A helium blimp is filled through a flat film neck at its tail, and this part shuts it.

- The neck lies flat, 76 mm wide and 22 mm long, with two walls of 0.05 mm film.
- A self-adhesive foam strip, 84 × 4.6 × 3 mm, is supplied to seal against the film. It wants squeezing by a quarter to two fifths along its whole length.
- The gas inside is only a few pascals above the hall's air.
- Pupils open and close it by hand to top up the gas, with no tool and no loose pieces to drop.
- It must not spring open when the hull bumps a wall, and no sharp edge may face the film.
- It hangs about 740 mm behind the craft's middle, so it should weigh no more than 12 g with the foam.
- Ten are made a year, without tooling.

With no loose pieces allowed, I make both jaws, the hinge and the latch as one PETG print. It lies on its outer face, so the parts that flex bend along the layers.

The hinge is a strap 0.9 mm thick with 16 mm free. Opening the jaws by 30° strains it 0.9 × 0.52 / (2 × 16) = 1.5%. The hook thins from 2 to 1.3 mm toward its 1.4 mm barb, which keeps its strain a little over 1%.

The foam lies in a groove of the lower jaw. A rib 2 mm wide at its tip presses the neck 1.1 mm into it, or 37%. At the latch, play and the jaws' bow leave about 25%. There a wedge on the lower jaw enters between two cheeks of the upper one, so the jaws can't slide apart.

Three pockets in each jaw, with 0.9 mm walls, save weight at the tail.

Square edges would bend the 0.05 mm film round a corner with next to no radius. So the edges between which the neck enters and leaves the jaws, and the pockets' rims, are rounded to 0.3 mm, six times the film's thickness. The printer makes so small a round in a few steps, and fine abrasive paper smooths them before the clip goes on a neck. The same paper rounds the other edges toward the hull, on the strap, the hook and the jaws' ends and outer sides, which the neck doesn't pass.

The part in FreeCAD (millimetres):

```python
"""Neck clip."""

import math

import FreeCAD as App
import Part
from FreeCAD import Vector

CLIP_L, CLIP_H, CLIP_W, CLIP_WALL, CLIP_END_H = 98, 17, 10, 0.9, 21
STRAP_T, STRAP_SLOT, STRAP_ROOT = 0.9, 1.1, 6
HOOK_T, HOOK_TIP_T, HOOK_SLOT, HOOK_BARB, HOOK_PLAY, HOOK_ROOT = 2, 1.3, 0.5, 1.4, 0.3, 2
WEDGE_FROM, WEDGE_W, WEDGE_H, WEDGE_ANGLE, WEDGE_LEAD_IN, WEDGE_PLAY = 42.6, 7.8, 4.2, 50, 1.2, 0.4
JAW_POCKETS, LIP_W, LIP_GAP, JAW_BITE = 3, 1.6, 0.4, 0.1
SEAL_T = 3
SEAL_SQUEEZE = 1.1
RIB_W = 2
SEAL_Y, SEAL_Z = 4, SEAL_SQUEEZE - JAW_BITE - SEAL_T
EDGE_R = 0.3  # six times the film's thickness


def prism_y(points):
    """Extrude an (x, z) outline over the clip's width."""
    corners = [Vector(x, 0, z) for x, z in points]
    return Part.Face(Part.makePolygon(corners + corners[:1])).extrude(Vector(0, CLIP_W, 0))


def prism_x(points, x_from, x_to):
    """Extrude a (y, z) outline along the clip."""
    corners = [Vector(x_from, y, z) for y, z in points]
    return Part.Face(Part.makePolygon(corners + corners[:1])).extrude(Vector(x_to - x_from, 0, 0))


def trapezoid(y, z, width, height, angle):
    """Outline on a base centred on y; a negative height points down."""
    base = width / 2
    tip = base - abs(height) / math.tan(math.radians(angle))
    return [(y - base, z), (y + base, z), (y + tip, z + height), (y - tip, z + height)]


def rounded_box(x, z, length, height, radius, y_from, y_to):
    """Box centred on x and z, with its edges along Y rounded."""
    box = Part.makeBox(length, y_to - y_from, height, Vector(x - length / 2, y_from, z - height / 2))
    return box.makeFillet(radius, [e for e in box.Edges if e.BoundBox.YLength > (y_to - y_from) / 2])


end, top, end_top = CLIP_L / 2, CLIP_H / 2, CLIP_END_H / 2
jaw_from, jaw_to = -end + STRAP_T + STRAP_SLOT, end - HOOK_T - HOOK_SLOT
jaws = [(SEAL_Z + SEAL_T, top), (-top, SEAL_Z)]
catch, lip_h = -top - HOOK_PLAY, JAW_BITE - SEAL_Z
barb, hook_tip, cheeks_from = jaw_to - HOOK_BARB, end - HOOK_T + HOOK_TIP_T, WEDGE_FROM - WEDGE_PLAY

wedge = prism_x(trapezoid(CLIP_W / 2, JAW_BITE, WEDGE_W, WEDGE_H, WEDGE_ANGLE), WEDGE_FROM, jaw_to)
wedge = wedge.fuse(Part.makeBox(jaw_to - WEDGE_FROM, CLIP_W, lip_h, Vector(WEDGE_FROM, 0, SEAL_Z)))
wedge_top = JAW_BITE + WEDGE_H
wedge = wedge.cut(prism_y([(WEDGE_FROM, wedge_top), (WEDGE_FROM, wedge_top - 1.5 * WEDGE_LEAD_IN),
                           (WEDGE_FROM + WEDGE_LEAD_IN, wedge_top)]))

parts = [Part.makeBox(jaw_to - jaw_from, CLIP_W, high - low, Vector(jaw_from, 0, low)) for low, high in jaws]
# the strap that both jaws hang on
strap = Part.makeBox(STRAP_T, CLIP_W, CLIP_END_H - 2, Vector(-end, 0, 1 - end_top))
roots = [rounded_box(STRAP_ROOT / 2 - end, way * (top + end_top) / 2, STRAP_ROOT, end_top - top + 1, 0.8, 0, CLIP_W)
         for way in (-1, 1)]
# the hook, with a lead-in on its barb and a lip for the thumb
hook = prism_y([(jaw_to, top), (jaw_to, top - HOOK_ROOT), (end - HOOK_T, top - HOOK_ROOT), (end - HOOK_T, catch),
                (barb, catch), (barb, catch - 0.4), (end - HOOK_T, catch - 3.4), (end, catch - 3.4), (end, catch - 2.4),
                (hook_tip, catch - 1.4), (hook_tip, catch), (end, top - HOOK_ROOT), (end, top - 1), (end - 1, top)])
clip = parts[0].multiFuse([parts[1], strap, hook] + roots).removeSplitter()

# pockets, open toward the hull
pocket_pitch = (cheeks_from - jaw_from - 3 * CLIP_WALL) / JAW_POCKETS
for low, high in jaws:
    for i in range(JAW_POCKETS):
        x = (jaw_from + cheeks_from) / 2 + (i - (JAW_POCKETS - 1) / 2) * pocket_pitch
        clip = clip.cut(rounded_box(x, (low + high) / 2, pocket_pitch - CLIP_WALL, high - low - 2 * CLIP_WALL, 1,
                                    CLIP_WALL, CLIP_W))

# the seal lies in a groove between two lips, and a rib presses the neck into it; a third lip hides the gap
lip_to = min(-jaw_from, jaw_to)
lips = [
    Part.makeBox(2 * lip_to, LIP_W, lip_h, Vector(-lip_to, 0, SEAL_Z)),
    prism_x([(CLIP_W - LIP_W - lip_h, SEAL_Z), (CLIP_W, SEAL_Z), (CLIP_W, JAW_BITE), (CLIP_W - LIP_W, JAW_BITE)],
            -lip_to, lip_to),
    Part.makeBox(2 * lip_to, SEAL_Y, SEAL_SQUEEZE, Vector(-lip_to, 0, JAW_BITE + LIP_GAP)),
]
rib = prism_x(trapezoid(SEAL_Y, SEAL_Z + SEAL_T, RIB_W + 2 * SEAL_SQUEEZE, -SEAL_SQUEEZE, 45), -cheeks_from, cheeks_from)

# beyond the seal, the upper jaw's cheeks and the wedge between them
cheeks = Part.makeBox(jaw_to - cheeks_from, CLIP_W, SEAL_SQUEEZE, Vector(cheeks_from, 0, JAW_BITE + WEDGE_PLAY))
clip = clip.multiFuse(lips + [rib, cheeks]).removeSplitter()
room_w = WEDGE_W + 2 * WEDGE_PLAY / math.sin(math.radians(WEDGE_ANGLE))
clip = clip.cut(prism_x(trapezoid(CLIP_W / 2, JAW_BITE, room_w, WEDGE_H + WEDGE_PLAY, WEDGE_ANGLE), cheeks_from, jaw_to))
clip = clip.fuse(wedge).removeSplitter()

# the edges that the neck passes on both sides, and the pockets' rims, are rounded; abrasive paper does the rest toward the hull
sides = [e for e in clip.Edges if min(abs(e.CenterOfMass.y), abs(e.CenterOfMass.y - CLIP_W)) < 1e-4]
clip = clip.makeFillet(EDGE_R, [e for e in sides if abs(e.CenterOfMass.x) < jaw_to - HOOK_SLOT
                                and abs(e.CenterOfMass.z) < top - CLIP_WALL / 2])

result = clip
Part.show(result)
```
